In a lift's floor brake, a pedal and a link form a toggle. Straightened, it presses two sprung feet on the floor; folded, it lifts them. This part is the link.

Datum: the lower pin's axis.
- Two parallel 12 mm pins, 60 mm apart. The upper one sits in the pedal's two cheeks, the lower one in two lugs on the brake's cross bar.
- Cheeks and lugs leave 88 mm between their inner faces. The link works in that gap.
- It swings from 5 degrees past upright to 57 degrees of lean at every use.
- Greatest thrust along the link is 1.5 kN, when the feet stand on a raised spot.
- It works under the lift near the floor, with dust and an occasional wet mop.

400 a year.

A thrust of 1.5 kN is small; keeping both sides of a wide link in step is the harder part. Two loose bars could skew on their pins. I fold one piece of 4 mm S235 into a channel, so that its web ties the two cheeks together.

It is 87 mm wide outside, which leaves 0.5 mm a side in the 88 mm gap. The web's inner face lies 20 mm from the pin axes and so clears the pins by 14 mm. The cheeks are 37 mm deep over the web, enough for the press brake to grip.

Each cheek carries 750 N on a 12 × 4 mm bearing area, 16 MPa. The holes are 12.3 mm for free turning. The blank is laser-cut with its holes and folded twice. Zinc plating, not paint, keeps the pivots free and withstands the wet floor.

CAD program (CadQuery, mm):

```python
"""Toggle link."""

import cadquery as cq

LINK = 60
PIN_D = 12
PEDAL_W = 96
PEDAL_T = 4
PLAY = 0.5

x0, x1 = PEDAL_T + PLAY, PEDAL_W - PEDAL_T - PLAY
side = [(24, -12), (24, LINK + 12), (-6, LINK + 12), (-13, LINK + 5), (-13, -5), (-6, -12)]

# Space between the side panels, with the inside radius of the bends
inside = (
    cq.Workplane("XY", origin=(x0 + PEDAL_T, -13, -12))
    .box(x1 - x0 - 2 * PEDAL_T, 24 - PEDAL_T + 13, LINK + 24, centered=False)
    .edges("|Z and >Y")
    .fillet(PEDAL_T)
)

pins = (
    cq.Workplane("YZ")
    .pushPoints([(0, 0), (0, LINK)])
    .circle((PIN_D + 0.3) / 2)
    .extrude(PEDAL_W)
)

result = (
    cq.Workplane("YZ", origin=(x0, 0, 0))
    .polyline(side)
    .close()
    .extrude(x1 - x0)
    .edges("|Z and >Y")
    .fillet(2 * PEDAL_T)
    .cut(inside)
    .cut(pins)
)
```
